Three finger holders at one end of a bag gripper hang from this part; an identical one serves the other end, so 100 a year are needed. Take the gripper's axis at the part's upper face as datum, with x toward the holders.

It bolts under a flat plate with M5 at (13, ±27) and (22, 0). That plate is 55 mm wide along x, and bends down from 38 mm on either side of the x axis. Around the axis, four screw heads of 8.5 mm on a 13 mm circle hang 5 mm down, and a key must reach four screws on a 31.5 mm circle at 45° to x.

The holders lie at 0 and ±33°. Their tops fall outward at 15°, and their centres travel from 117 to 167 mm out, where they are 31 and 44 mm down. Two M5 bolts, 32 mm apart along the travel, hold each from above, and a 6 mm air tube rises midway between them, 2 mm inward of the holder's centre. Between the bolts, two lugs 6.1 mm wide and 2 mm high stand on the holder's top, 17 mm apart, to guide it and keep the tube centred. A finger pushes each holder outward with 14 N, 72 mm below its top. The tool is washed down.

Each holder needs a straight, sloping track with a way through for its tube, and one slot does both. I make the part from 4 mm stainless 304, laser-cut, with each of the three arms bent down at 55° and back to the 15° slope.

An arm is 20 mm wide with a 6.5 mm slot, which passes the M5 bolts and the 6 mm tube, and guides the 6.1 mm lugs. The slot's ends stop the travel. At its inner end the finger's 14 N acts some 84 mm below the sheet: 1.2 N m on 13.5 mm of width is 33 MPa, far below yield.

Near the axis, half of a clover-shaped window is cut out. Its lobes, of 7.5 mm radius, lie over the screws on the 31.5 mm circle for the key, and its middle clears the hanging heads. The plate stops 0.2 mm short of the centre line, so two of them meet with a 0.4 mm seam. The crotches between the arms are rounded to 10 mm.

The tubes rise through the slots with 0.25 mm of room on each side, and the holders are set by hand. Edges left as the laser cuts them would be sharp against both, so I have them all broken by 0.3 mm on both faces of the sheet, those of the slots too, before it is bent. The 2 mm lugs reach past this bevel, and the slot still guides them.

The model, in FreeCAD:

```python
"""Arm plate. Half of the star: three slotted arms. z = 0 is its upper face."""

import math
import FreeCAD as App
import Part
from FreeCAD import Vector

ROBOT_FACES = [(31.5, 5.5, 45, 5, 0), (40, 6.6, 22.5, 6, 67.5), (50, 6.6, 0, 6, 45)]
SHEET_T, BEND_R = 4, 5
ARM_EDGE = 0.3  # the cut edges are broken so far on both faces, to spare the tubes and the hands
STEP_ANGLE, SLOPE = 55, 15  # each arm steps down, then runs on at the slope that leans the fingers inward
ARM_W, SLOT_W = 20, 6.5
ARM_STEP_AT, ARM_DROP = 74, 18.5  # upper corner of the step from the centre, and its height
FAN = 33  # corner arms off the long axis
ARM_L = 107
ARM_SLOT_FROM, ARM_SLOT_TO = 15, ARM_L - ARM_W / 2  # centres of the slot's ends
WAIST, WAIST_R, CROTCH_R, SEAM = 70, 40, 10, 0.4
CLOVER_R, CLOVER_BLEND = 7.5, 10  # the window between the arm plates
FRAME_BOLTS = [(13, -27), (22, 0), (13, 27)]  # of one arm plate
SPARE_HOLES = [(22, -22), (22, 22)]
M5_CLEAR = 5.5


def sin(degrees):
    return math.sin(math.radians(degrees))


def cos(degrees):
    return math.cos(math.radians(degrees))


def tan(degrees):
    return math.tan(math.radians(degrees))


def polar(r, angle):
    return r * cos(angle), r * sin(angle)


def square_of(pcd, first):
    return [polar(pcd / 2, first + 90 * k) for k in range(4)]


FLANGE_SCREWS = square_of(ROBOT_FACES[0][0], ROBOT_FACES[0][2])
ARMS = [-FAN, 0, FAN]
UPPER_SETBACK = (BEND_R + SHEET_T) * tan(STEP_ANGLE / 2)
KNEE_SETBACK = BEND_R * tan((STEP_ANGLE - SLOPE) / 2)


def slant_length(drop):
    return drop / sin(STEP_ANGLE) - UPPER_SETBACK - KNEE_SETBACK


def slant_plane(step_at):
    """On the upper face of a step, at the end of the upper bend."""
    corner = App.Placement(Vector(step_at, 0, 0), App.Rotation(Vector(0, 1, 0), STEP_ANGLE))
    return corner * App.Placement(Vector(UPPER_SETBACK, 0, 0), App.Rotation())


def knee(step_at, drop):
    """On the upper face of an arm, at the corner where the step meets the slope."""
    return App.Placement(Vector(step_at + drop / tan(STEP_ANGLE), 0, -drop), App.Rotation(Vector(0, 1, 0), SLOPE))


def strip_section(width, edge):
    half = width / 2
    side = [(half - edge, 0), (half, -edge), (half, edge - SHEET_T), (half - edge, -SHEET_T)]
    points = [Vector(0, y, z) for y, z in side + [(-y, z) for y, z in reversed(side)]]
    return Part.Face(Part.makePolygon(points + points[:1]))


def stepped(step_at, drop, width, sloping, edge):
    """What hangs off the flat centre along +x: upper bend, slant, knee bend, and the outline that slopes. Its cut edges are broken by edge."""
    length, slant = slant_length(drop), slant_plane(step_at).toMatrix()
    section = strip_section(width, edge)

    slope = sloping.extrude(Vector(0, 0, -SHEET_T))
    rims = [e for e in slope.Edges if e.BoundBox.ZLength < 0.01]
    slope = slope.makeChamfer(edge, [e for e in rims if e.CenterOfMass.x > KNEE_SETBACK + 0.01])

    start = step_at - UPPER_SETBACK
    upper_bend = section.translated(Vector(start, 0, 0)).revolve(
        Vector(start, 0, -SHEET_T - BEND_R), Vector(0, 1, 0), STEP_ANGLE)
    straight = section.extrude(Vector(length, 0, 0))
    knee_bend = section.translated(Vector(length, 0, 0)).revolve(
        Vector(length, 0, BEND_R), Vector(0, -1, 0), STEP_ANGLE - SLOPE)
    return upper_bend.multiFuse([
        straight.transformed(slant),
        knee_bend.transformed(slant),
        slope.transformed(knee(step_at, drop).toMatrix()),
    ]).removeSplitter()


def arm_outline():
    half, slot = ARM_W / 2, SLOT_W / 2
    outer = Part.Wire([
        Part.makeLine(Vector(KNEE_SETBACK, -half, 0), Vector(ARM_SLOT_TO, -half, 0)),
        Part.Arc(Vector(ARM_SLOT_TO, -half, 0), Vector(ARM_L, 0, 0), Vector(ARM_SLOT_TO, half, 0)).toShape(),
        Part.makeLine(Vector(ARM_SLOT_TO, half, 0), Vector(KNEE_SETBACK, half, 0)),
        Part.makeLine(Vector(KNEE_SETBACK, half, 0), Vector(KNEE_SETBACK, -half, 0)),
    ])
    inner = Part.Wire([
        Part.makeLine(Vector(ARM_SLOT_FROM, -slot, 0), Vector(ARM_SLOT_TO, -slot, 0)),
        Part.Arc(Vector(ARM_SLOT_TO, -slot, 0), Vector(ARM_SLOT_TO + slot, 0, 0), Vector(ARM_SLOT_TO, slot, 0)).toShape(),
        Part.makeLine(Vector(ARM_SLOT_TO, slot, 0), Vector(ARM_SLOT_FROM, slot, 0)),
        Part.Arc(Vector(ARM_SLOT_FROM, slot, 0), Vector(ARM_SLOT_FROM - slot, 0, 0), Vector(ARM_SLOT_FROM, -slot, 0)).toShape(),
    ])
    return Part.Face(outer).cut(Part.Face(inner))


def arm_plate_centre():
    """The flat of one arm plate, up to its three bends."""
    reach, half = ARM_STEP_AT - UPPER_SETBACK, ARM_W / 2
    shoulder = ((WAIST / 2 * cos(FAN) - half) / sin(FAN), WAIST / 2)
    crotch = (half / tan(FAN / 2), half)
    fan = App.Rotation(Vector(0, 0, 1), FAN)
    inner, outer = (fan.multVec(Vector(reach, side * half, 0)) for side in (-1, 1))
    upper = [(reach, half), crotch, (inner.x, inner.y), (outer.x, outer.y), shoulder, (SEAM / 2, WAIST / 2)]
    points = [Vector(x, y, 0) for x, y in [(x, -y) for x, y in reversed(upper)] + upper]
    centre = Part.Face(Part.makePolygon(points + points[:1])).extrude(Vector(0, 0, -SHEET_T))
    for (x, y), radius in ((crotch, CROTCH_R), (shoulder, WAIST_R)):
        corners = [e for e in centre.Edges if math.dist((e.CenterOfMass.x, abs(e.CenterOfMass.y)), (x, y)) < 0.01]
        centre = centre.makeFillet(radius, corners)
    centre = centre.cut(clover_window().extrude(Vector(0, 0, -SHEET_T)))
    for x, y in FRAME_BOLTS + SPARE_HOLES:
        centre = centre.cut(Part.makeCylinder(M5_CLEAR / 2, SHEET_T, Vector(x, y, -SHEET_T)))
    return centre


def clover_window():
    """Clears the neck screws' heads and the key's way to the flange screws."""
    lobe = FLANGE_SCREWS[0][0]
    blend = lobe + math.sqrt((CLOVER_R + CLOVER_BLEND) ** 2 - lobe ** 2)
    # where a lobe runs into the blend on +x
    share = CLOVER_R / (CLOVER_R + CLOVER_BLEND)
    x, y = lobe + (blend - lobe) * share, lobe * (1 - share)
    r, turn = math.hypot(x, y), math.degrees(math.atan2(y, x))
    edges = []
    for a in range(0, 360, 90):
        before, after, following = (Vector(*polar(r, angle), 0) for angle in (a - turn, a + turn, a + 90 - turn))
        edges.append(Part.Arc(before, Vector(*polar(blend - CLOVER_BLEND, a), 0), after).toShape())
        edges.append(Part.Arc(after, Vector(*polar(lobe * math.sqrt(2) + CLOVER_R, a + 45), 0), following).toShape())
    return Part.Face(Part.Wire(edges))


arm = stepped(ARM_STEP_AT, ARM_DROP, ARM_W, arm_outline(), ARM_EDGE)
bends = [polar(ARM_STEP_AT - UPPER_SETBACK, angle) for angle in ARMS]  # middles of the lines where the arms go on: no cut edges
plate = arm_plate_centre()
rims = [e for e in plate.Edges if e.BoundBox.ZLength < 0.01]
plate = plate.makeChamfer(ARM_EDGE, [
    e for e in rims if min(math.dist((e.CenterOfMass.x, e.CenterOfMass.y), bend) for bend in bends) > 0.01])
plate = plate.multiFuse([arm.rotated(Vector(0, 0, 0), Vector(0, 0, 1), angle) for angle in ARMS]).removeSplitter()

result = plate
Part.show(result)
```
